- 960 pieces a year.
- Two of these, face to face, grip a drone's arm tube between two flat hub plates.
- Datum: the point on the tube's axis midway between the plates. The plates' inner faces lie 8.5 mm above and below it.
- Tube: 14 mm outside diameter, 1 mm aluminium wall, parallel to the plates.
- Two M3 screws pass through both plates, square to them, 10 mm to each side of the tube's axis.
- The rotor lifts with 18 N at 400 mm from this clamp. The arm's only other support is 35 mm further in.
- The grip must come from the screws, whatever the tolerance of the tube.
- Outdoors, dry, with constant vibration.

The load follows from the lever: 18 x (400 + 35) / 35 = 224 N. Spread over a seat 14 mm wide and nearly 8 mm long, that is about 2 MPa, which suits a plastic. At 960 a year a mould pays, and PA6 with 30% glass keeps its stiffness under the screws.

The half is 8.2 mm high instead of 8.5. Two of them leave a gap of 0.6 mm, so the screws close on the tube before the halves can meet.

The block is 8 x 27 mm at its foot. This leaves 1.3 mm between each 3.4 mm screw hole and the tube's trough, and 1.5 mm under the tube, where the plate backs it up.

The trough stops just short of the tube's centre and the holes run the same way as the mould opens. With 1° of draft on the outside, the piece leaves a plain two-part mould without slides.

The part in build123d (millimetres):

```python
"""Clamp half. It stands on its plate at z = 0, and the tube runs along x."""

from build123d import *

M3_CLEAR = 3.4
TUBE_D = 14
HUB_GAP = 17
CLAMP_W, CLAMP_T, CLAMP_SCREWS, CLAMP_SPLIT, CLAMP_DRAFT = 27, 8, 20, 0.6, 1

high = (HUB_GAP - CLAMP_SPLIT) / 2
with BuildPart() as clamp:
    with BuildSketch():
        RectangleRounded(CLAMP_T, CLAMP_W, 3)
    extrude(amount=high, taper=CLAMP_DRAFT)
    with Locations((0, 0, HUB_GAP / 2)):
        Cylinder(TUBE_D / 2, CLAMP_T, rotation=(0, 90, 0), mode=Mode.SUBTRACT)
    with GridLocations(0, CLAMP_SCREWS, 1, 2):
        Hole(M3_CLEAR / 2)

result = clamp.part
```
